Wanted: the piece that joins a toy quadcopter's rotor to its steel shaft and keeps the shaft from dropping through its bearings.

Take the top face of the upper bearing bush as z 0. The bush is 4 mm across. The shaft is 1.97 mm up to z 0, then a knurled 1.8 mm tip up to z 5.8. The piece is pressed on from above, and its depth on the shaft sets the drive's end play. It passes through a 7.2 mm hole in the body at about z 0.5.

The rotor's hub sits from z 7.1 up. It has a hexagonal socket, 2.92 mm across flats at its upper end at z 17.8 and slightly wider below. A 1.4 mm tapping screw comes down the middle from z 18.8 and reaches z 13.8.

It transmits 15 mN m if the rotor is blocked, holds 0.4 N of lift, and turns at up to 5,700 rpm. 200,000 a year.

Nylon is tough enough to be pressed onto a knurl and to hold a tapping screw, and it slides well on the bush when the rotor is at rest. Moulding gives the hexagon and both bores at once.

The lower part is a round body about 6.5 across and 7 high. It covers the bush and clears the hole in the shell. Its bore is 1.76, so it grips the 1.8 tip by 0.04, and it is blind at z 5.8. The press stops when the shaft bottoms, so the end play comes from the mould and not from the operator.

Above stands a hexagon, 2.8 across flats at the top and 3.0 at the root, drafted like its socket. It transmits the torque, so the screw only holds the rotor down. Blocked, the hexagon sees about 4 MPa in torsion. The pilot for the screw is 5 deep and leaves about 0.8 of wall at the flats.

The part in OpenSCAD (millimetres):

```openscad
// Shaft collar. The top face of the upper bush, z 0 in the brief, lies at z 9.2 here (collar_z).

$fn = 96;

draft = 0.6;
grip = 0.02;  // on each side of a press fit
small_pilot = 1.1;
shaft_d = 1.97;
shaft_tip_d = 1.8;
shaft_top_z = 15;
collar_d = 6.5;
collar_z = 9.2;
collar_top_z = 16.2;
collar_draft = 1;
collar_fillet = 0.5;
spigot_af = 2.8;
spigot_top_z = 27;
spigot_draft = 0.55;
pilot_depth = 5;
eps = 0.01;

function lean(height, angle = draft) = abs(height) * tan(angle);

// A drafted round body, d across at z1 before its top edge is rounded by r.
module rounded_pin(d, z0, z1, r, angle = draft) {
    arc_x = d / 2 + lean(r, angle) - r / cos(angle);
    steps = 24;
    rotate_extrude()
        polygon(concat(
            [[0, z0], [d / 2 + lean(z1 - z0, angle), z0]],
            [for (i = [0:steps])
                let (a = angle + (90 - angle) * i / steps)
                [arc_x + r * cos(a), z1 - r + r * sin(a)]],
            [[0, z1]]
        ));
}

// A drafted hexagon that is af across flats at z1.
module hexagon(af, z0, z1) {
    translate([0, 0, z0])
        cylinder(
            h = z1 - z0,
            r1 = (af / 2 + lean(z1 - z0, spigot_draft)) / cos(30),
            r2 = af / 2 / cos(30),
            $fn = 6
        );
}

module shaft_bore() {
    mouth_r = shaft_d / 2 + 0.1;
    bore_r = shaft_tip_d / 2 - grip;
    rotate_extrude()
        polygon([
            [0, collar_z - eps],
            [mouth_r, collar_z - eps],
            [mouth_r, collar_z],
            [bore_r, collar_z + 0.45],
            [bore_r, shaft_top_z],
            [0, shaft_top_z]
        ]);
}

module pilot_hole() {
    d = small_pilot - 0.05;
    translate([0, 0, spigot_top_z - pilot_depth])
        cylinder(
            h = pilot_depth + eps,
            r1 = d / 2,
            r2 = d / 2 + lean(pilot_depth + eps)
        );
}

difference() {
    union() {
        rounded_pin(collar_d - 0.2, collar_z, collar_top_z, collar_fillet, collar_draft);
        hexagon(spigot_af, collar_top_z - eps, spigot_top_z);  // drives the rotor
    }
    shaft_bore();  // pressed on until the shaft bottoms, which sets the end play
    pilot_hole();
}
```
